We need 3,000 keel plates a year, under 9 g, for an aerobatic airplane; positions are mm aft of the propeller plane, then depth below the body plate's middle. The 5 thick body plate has 20 x 5 slots at 135, 295, 385 and 455, a motor socket of 23 radius seats at 49.5, the rear keel joins at 510, 81 deep, a battery strap 13 wide passes through at 136, 170 or 204 round a 34 wide pack centred at 40, cables cross at 185, and a servo hangs from 228 to 250 down to 13.5, with its lead and the lights' leads passing behind it as far as 263. Plywood wing-brace yokes, 6 thick together, sit at 269 with their seat at 70 and pull with 24 N up or down; one 22.2 x 11.8 servo lies across the plate from 404, centred at 54, and another stands from 344 with lugs at 24.5, case 16 above, arm 15 below and 20 more for a key; its lead leaves forward at a depth of 13 and turns aside within 12.

So many openings in one flat piece suit a steel-rule die, which cuts them all with the outline. Foamed polypropylene board, 5 mm at 40 kg/m³, keeps it near 7 g.

The yokes load it most. Their notch is 6 mm wide and 15 deep from the keel's edge, and with the yokes' cheeks gives about 260 mm² of glue, so 24 N makes 0.1 MPa. That joint should be proof-loaded.

Strap windows of 16 x 40 leave 18 mm of foam between them. Notches down to a depth of 15 clear the cables and the hanging servo.

The flat-lying servo gets a 22.4 x 12 pocket. The upright one gets a stepped bay that holds its case, supports its lugs and reaches a depth of 59.5, so a key can get at the arm's screw.

Four chamfered tabs locate the top edge, and a dovetail holds the rear keel.

CAD program (FreeCAD, mm):

```python
"""Keel plate, the lower front plate of the fuselage.

x runs aft from the propeller plane and y up from the body plate's middle, so depths are negative; z runs through the sheet from its right face.
"""

import math
import FreeCAD as App
import Part
from FreeCAD import Vector

SHEET = 5                                       # plain foamed polypropylene board of 40 kg/m3
FACE = SHEET / 2
PLY = 1.5                                       # birch aircraft plywood
NOSE, NOTCH_HALF, NOTCH_FLOOR = 26, 25.5, 49.5
DOVE_NECK, DOVE_HEAD, DOVE_LENGTH = 16, 21, 14  # half widths and length of a splice's dovetail
TAB, TAB_LEAD = 20, 1                           # length and lead-in chamfer
LOWER_TABS = [135, 295, 385, 455, 590, 690, 809]
RUDDER_HINGE = 872
CHIN = [(NOSE, 58, 24), (170, 85, 300)]
KEEL, STERN_DEPTH = (400, 85, 1000), 66
LOWER_SPLICE = 510
SERVO_NOTCH, LEAD_NOTCH, NOTCH_DEPTH = (226, 266), (176, 194), 15
STRIP_WIDE = 1
MAIN_SPAR = 216
REAR_SPAR = 320
BRACE_ANGLE = 13
BRACE_INSET, BRACE_END_DEPTH = 6, 6             # a wing brace's inner end from the centreline; its outer end below the wing's middle plane
BRACE_RUN = 300                                 # between the floors of the plywood slots that hold a brace's two ends, seen from ahead
YOKE_NOTCH = 5
YOKE_PLY = 3
SERVO_LONG = 22.2
SERVO_LUGS = 32.2
SERVO_BELOW = 16
ARM_TOP = 15
SERVO_LEAD_Z = -11.5
POCKET_LONG, POCKET_WIDE = 22.4, 12
ELEVATOR_SERVO, RUDDER_SERVO = (410, 54), (350, 24.5)       # station and depth
KEY_ROOM = 20                                   # over an arm's screw, for a 1.5 hexagon key
STRAP_PLACES = [136, 170, 204]
PACK_DEPTH = 40
STRAP_WINDOW = (16, 40)


def along(a, b, u):
    """The second coordinate of the line a-b where its first is u."""
    return a[1] + (b[1] - a[1]) * (u - a[0]) / (b[0] - a[0])


def profile(corners):
    """A face from corners (u, v) or (u, v, radius)."""
    points = [Vector(c[0], c[1], 0) for c in corners]
    edges, starts, ends = [], [], []
    for i, corner in enumerate(corners):
        point = points[i]
        if len(corner) == 2:
            starts.append(point)
            ends.append(point)
            continue
        radius = corner[2]
        back = (points[i - 1] - point).normalize()
        ahead = (points[(i + 1) % len(points)] - point).normalize()
        half = back.getAngle(ahead) / 2
        reach = radius / math.tan(half)
        starts.append(point + back * reach)
        ends.append(point + ahead * reach)
    for i, corner in enumerate(corners):
        if len(corner) > 2:
            radius = corner[2]
            back = (points[i - 1] - points[i]).normalize()
            ahead = (points[(i + 1) % len(points)] - points[i]).normalize()
            half = back.getAngle(ahead) / 2
            middle = points[i] + (back + ahead).normalize() * (radius / math.sin(half) - radius)
            edges.append(Part.Arc(starts[i], middle, ends[i]).toShape())
        edges.append(Part.LineSegment(ends[i], starts[(i + 1) % len(points)]).toShape())
    return Part.Face(Part.Wire(edges))


def window(u0, u1, v0, v1):
    return [(u0, v0), (u1, v0), (u1, v1), (u0, v1)]


BRACE_CROSSING = BRACE_END_DEPTH + (BRACE_INSET + BRACE_RUN) * math.sin(math.radians(BRACE_ANGLE))
YOKE_STATION = (MAIN_SPAR + REAR_SPAR + STRIP_WIDE + PLY) / 2   # midway between the plywood pieces that hold the braces' outer ends behind the two wing spars


def upright_dovetail(station, edge):
    """From the joint with the flat plate out to the sheet's edge."""
    mid = (FACE + edge) / 2
    return [(station, FACE), (station, mid - DOVE_NECK), (station + DOVE_LENGTH, mid - DOVE_HEAD),
            (station + DOVE_LENGTH, mid + DOVE_HEAD), (station, mid + DOVE_NECK), (station, edge)]


def seat_edge(tabs, start, end, notches=()):
    """An upright plate's edge on the flat plate, running aft, with its chamfered tabs and its notches."""
    spans = [(s - TAB / 2, s + TAB / 2) for s in tabs if start < s < end]
    steps = [[(a, FACE), (a, TAB_LEAD - FACE), (a + TAB_LEAD, -FACE), (b - TAB_LEAD, -FACE), (b, TAB_LEAD - FACE), (b, FACE)] for a, b in spans]
    steps += [[(a, FACE), (a, h), (b, h), (b, FACE)] for a, b, h in notches]
    return [corner for step in sorted(steps) for corner in step]


def below(corners):
    return [(c[0], -c[1], *c[2:]) for c in corners]


KEEL_LINE = (KEEL, (RUDDER_HINGE, STERN_DEPTH))
LOWER_JOINT = upright_dovetail(LOWER_SPLICE, along(*KEEL_LINE, LOWER_SPLICE))
NOSE_NOTCH = [(NOSE, NOTCH_HALF), (NOTCH_FLOOR, NOTCH_HALF), (NOTCH_FLOOR, FACE)]


def lower_front():
    (es, ed), (rs, rd), half = ELEVATOR_SERVO, RUDDER_SERVO, POCKET_WIDE / 2
    base, floor, lug = rd - SERVO_BELOW, rd + ARM_TOP + KEY_ROOM, (SERVO_LUGS - SERVO_LONG) / 2 + 1
    front, back, lead = rs - half, rs - half + POCKET_LONG, rd + SERVO_LEAD_Z + 4
    rudder_bay = [(front - 12, base), (back, base), (back, rd), (back + lug, rd), (back + lug, floor), (front - lug, floor), (front - lug, rd), (front, rd), (front, lead), (front - 12, lead)]
    strap = [window(s - STRAP_WINDOW[0] / 2, s + STRAP_WINDOW[0] / 2, PACK_DEPTH - STRAP_WINDOW[1] / 2, PACK_DEPTH + STRAP_WINDOW[1] / 2) for s in STRAP_PLACES]
    notches = [(*LEAD_NOTCH, NOTCH_DEPTH), (*SERVO_NOTCH, NOTCH_DEPTH)]
    fore, aft, seat = YOKE_STATION - YOKE_PLY, YOKE_STATION + YOKE_PLY, BRACE_CROSSING - YOKE_NOTCH
    yoke_notch = [(aft, KEEL[1]), (aft, seat), (fore, seat), (fore, KEEL[1])]
    return dict(
        outline=below([*NOSE_NOTCH, *seat_edge(LOWER_TABS, 0, LOWER_SPLICE, notches), *LOWER_JOINT, KEEL, *yoke_notch, *CHIN[::-1]]),
        windows=[below(w) for w in (*strap, window(es - half, es - half + POCKET_LONG, ed - half, ed + half), rudder_bay)])


def foam_sheet(outline, windows=()):
    """A cut sheet."""
    sheet = profile(outline).extrude(Vector(0, 0, SHEET))
    for corners in windows:
        sheet = sheet.cut(profile(corners).extrude(Vector(0, 0, SHEET)))
    return sheet


result = foam_sheet(**lower_front())
Part.show(result)
```
